- Joins a mower's hollow bumper bar to its two guide rods, closes the front of a rubber boot and carries the magnet of the bump sensor.
- Datum: the plane where the boot's front end stops, midway between the rods; x sideways, in mm.
- Rods: at x ±40, each with an M6 thread 11 long and a shoulder 6.5 behind the datum. A spring round each, 16 inside and 18.4 outside, pushes forward on the datum plane.
- Boot: end opening 114.2 × 31.2, wall 1.8, straight for 6.5. It must seal against hosing.
- Bar: screw bosses at x ±76, ending 3 ahead of the datum; ribs ending 11 ahead. Inside, its roof is 21.2 above the rods and its floor 68 below them.
- Magnet: 8 × 4, its rear face 61.5 behind the datum and 3.5 below the rods. It passes a 14.6 hole in a wall 51 behind the datum.
- Travel 12.
- Loads: 390 N square on; up to 11 N m of tipping from a low knock (estimate).
- 4,000 a year.

Many small interfaces in one plane suit a moulding, and threaded inserts under load suit PA6-GF30. The base is a plate of 170 × 41 × 3 mm with a rim 8 mm high toward the bar, whose ribs bear on it.

A low knock tries to tip the rod bosses out of the plate. Two ribs beside each boss, 6.5 mm high, tie it to the rim above and below. The bosses are 16 mm long and 14.8 mm across, and hold M6 inserts 12.7 mm long. The holes for them are 8 mm wide, as such an insert usually takes; 7 mm is too narrow. It usually asks for 3.3 mm of wall as well, or the boss may split. The bosses leave just that, where 13.2 mm across would leave only 2.6 mm. Inside the springs the radius at their root is 0.5 mm, which makes 15.8 mm across and clears the springs' 16 mm. The 1.2 mm used elsewhere would reach 17.2 mm, under the springs.

The boot stretches over a collar of 116 × 33 mm. A lip round it leaves a groove of 1.4 mm, which squeezes the 1.8 mm wall, so the long straight sides seal as well as the corners.

A hollow finger carries the magnet. It tapers from 14 mm to 12.7 mm for the mould and clears the hole in the wall. It is cored from the front, so no thick plastic sinks.

CAD program (CadQuery, mm):

```python
"""Bumper carrier. The back of its plate is z = 0; z points backward and y points down."""

from math import radians, tan
import cadquery as cq

SIDES = (1, -1)
SKIN = 3  # thickness of the plate
THIN_CORNER = 1.2
CLEAR_D = 4.4
CARRIER_RIM = 8  # the bumper's inner ribs bear on it
CARRIER_RIB_T, CARRIER_RIB_H, CARRIER_RIB_PITCH = 2.2, 6.5, 10  # two ribs tie the boss of each rod to that rim, against a low knock
BOOT_HALF = 64
BOOT_Z = 141
BOOT_Y = (-455, -404)
BOOT_H = 41
CUFF_GROOVE, COLLAR_T, COLLAR_L, COLLAR_LIP_L = 1.4, 2, 7, 4.5  # each cuff of the boot is stretched over a collar and squeezed under a lip
ROD_X = 40
CARRIER_SCREW_X = 76
ROD_FOOT_Y = -448.5
FINGER_Z = 137.5
FINGER_D = 14
BUMP_BOARD_AT = (0, -371, 127.5)
BUMP_SWITCH = (0, -21)  # from the bump board's middle


def outline(length, width, r=0, inset=0):
    """A centred oblong with corners of radius r, moved inward by inset."""
    oblong = cq.Sketch().rect(length - 2 * inset, width - 2 * inset)
    return oblong.vertices().fillet(r - inset).reset() if r else oblong


def drafted(plan, w0, w1, draft=1, inset=0):
    """The outline at w0, extruded to w1 and narrowing that way by the draft."""
    tip = outline(*plan, inset=inset + abs(w1 - w0) * tan(radians(draft)))
    return (
        cq.Workplane("XY", origin=(0, 0, w0))
        .placeSketch(outline(*plan, inset=inset), tip.moved(cq.Location((0, 0, w1 - w0))))
        .loft(ruled=True)
    )


def post(u, v, w0, w1, d, draft=0.6):
    """A round boss or core pin, d across at w0 and narrowing toward w1."""
    long = abs(w1 - w0)
    return cq.Workplane(
        obj=cq.Solid.makeCone(
            d / 2, d / 2 - long * tan(radians(draft)), long,
            cq.Vector(u, v, w0), cq.Vector(0, 0, 1 if w1 > w0 else -1),
        )
    )


BOOT_PLAN = (2 * BOOT_HALF - 12, BOOT_H - 8, 4)  # the collars on which the boot sits


def cuff_seat(root):
    """A collar, and round it a lip with a lead-in, which rise from z = root; a cuff of the boot ends at z = 0 in the groove between them."""
    collar, lip = (
        drafted(BOOT_PLAN, root, tip, 0.6, outside).cut(drafted(BOOT_PLAN, root, tip, -0.6, outside + COLLAR_T))
        for outside, tip in ((0, COLLAR_L), (-CUFF_GROOVE - COLLAR_T, COLLAR_LIP_L))
    )
    return [collar, lip.cut(drafted(BOOT_PLAN, COLLAR_LIP_L - 1, COLLAR_LIP_L + 1, -30, -CUFF_GROOVE))]


FINGER_L, BUMP_MAGNET = BUMP_BOARD_AT[1] + BUMP_SWITCH[1] - 1.5 - BOOT_Y[0], (8, 4)
FINGER_AT = (0, BOOT_Z - FINGER_Z)
ROD_INSERT_L = 12.7
INSERT_HOLE_D, ROD_BOSS_D, ROD_ROOT = 8, 14.8, 0.5  # leaves a wall of 3.3 round the insert; the radius at the boss's root clears the spring

boss, plate = ROD_FOOT_Y - BOOT_Y[0], (2 * CARRIER_SCREW_X + 18, BOOT_H, 8)
floor, (d, t) = boss - ROD_INSERT_L - 0.8, BUMP_MAGNET

# plate and rim
carrier = cq.Workplane("XY", origin=(0, 0, -SKIN)).placeSketch(outline(*plate)).extrude(SKIN)
carrier = carrier.union(
    drafted(plate, -SKIN, -SKIN - CARRIER_RIM, 1).cut(drafted(plate, -SKIN - CARRIER_RIM - 1, -SKIN + 1, 1, 2.2))
)

# ribs, and the seat of the boot
rib = drafted((CARRIER_RIB_T, BOOT_H - 2), -SKIN, -SKIN - CARRIER_RIB_H, 0.55)
for s in SIDES:
    for side in SIDES:
        carrier = carrier.union(rib.translate((s * ROD_X + side * CARRIER_RIB_PITCH / 2, 0, 0)))
for part in cuff_seat(-1):
    carrier = carrier.union(part)

# bosses of the rods, and the finger
for s in SIDES:
    for end in (boss, floor - 2.5):
        carrier = carrier.union(post(s * ROD_X, 0, -1, end, ROD_BOSS_D))
carrier = carrier.union(post(*FINGER_AT, -1, FINGER_L, FINGER_D))


def rib_end(edge):
    """Whether the edge is where a rib meets the rim, or the boss between the two ribs."""
    c = edge.Center()
    from_rod = abs(abs(c.x) - ROD_X)
    at_rim = from_rod < 8 and abs(abs(c.y) - (BOOT_H / 2 - 2.3)) < 0.2 and -SKIN - CARRIER_RIB_H - 0.1 < c.z < -SKIN - 0.1
    at_boss = from_rod < 4.5 and abs(c.y) < ROD_BOSS_D / 2 and -SKIN - CARRIER_RIB_H + 0.5 < c.z < -SKIN - 0.5
    return at_rim or at_boss


# all but the seats of the boot and the springs
under = carrier.faces().filter(lambda f: f.geomType() == "PLANE" and abs(f.Center().z + SKIN) < 0.01).edges()
inside = carrier.edges(
    cq.selectors.BoxSelector((-57, -15.5, -0.1), (57, 15.5, 0.1), boundingbox=True)
).filter(lambda e: abs(abs(e.Center().x) - ROD_X) > 1)
rib_ends = carrier.edges().filter(rib_end)
carrier = carrier.newObject(under.vals() + rib_ends.vals() + inside.vals()).fillet(THIN_CORNER)

# the roots of the rods' bosses, inside the springs
carrier = (
    carrier.edges()
    .filter(lambda e: abs(e.Center().z) < 0.1 and abs(abs(e.Center().x) - ROD_X) < 1 and abs(e.Center().y) < 1)
    .fillet(ROD_ROOT)
)

# holes for the inserts of the rods
insert_hole = (
    cq.Workplane("XZ")
    .polyline([
        (0, boss + 1),
        (INSERT_HOLE_D / 2, boss + 1),
        (INSERT_HOLE_D / 2, -2),
        (INSERT_HOLE_D / 2 - 0.05, floor),
        (0, floor),
    ])
    .close()
    .revolve(360, (0, 0, 0), (0, 1, 0))
)
for s in SIDES:
    carrier = carrier.cut(insert_hole.translate((s * ROD_X, 0, 0)))

# screw holes
carrier = carrier.cut(
    cq.Workplane("XY", origin=(0, 0, -SKIN - 1))
    .pushPoints([(s * CARRIER_SCREW_X, 0) for s in SIDES])
    .circle(CLEAR_D / 2)
    .extrude(SKIN + 2)
)

# the magnet's pocket and the hollow of the finger
carrier = carrier.cut(
    cq.Workplane("XY", origin=(*FINGER_AT, FINGER_L - t)).circle((d + 0.2) / 2).extrude(t + 1)
)
carrier = carrier.cut(post(*FINGER_AT, -SKIN - 1, FINGER_L - t - 2.5, FINGER_D - 5))

result = carrier
```
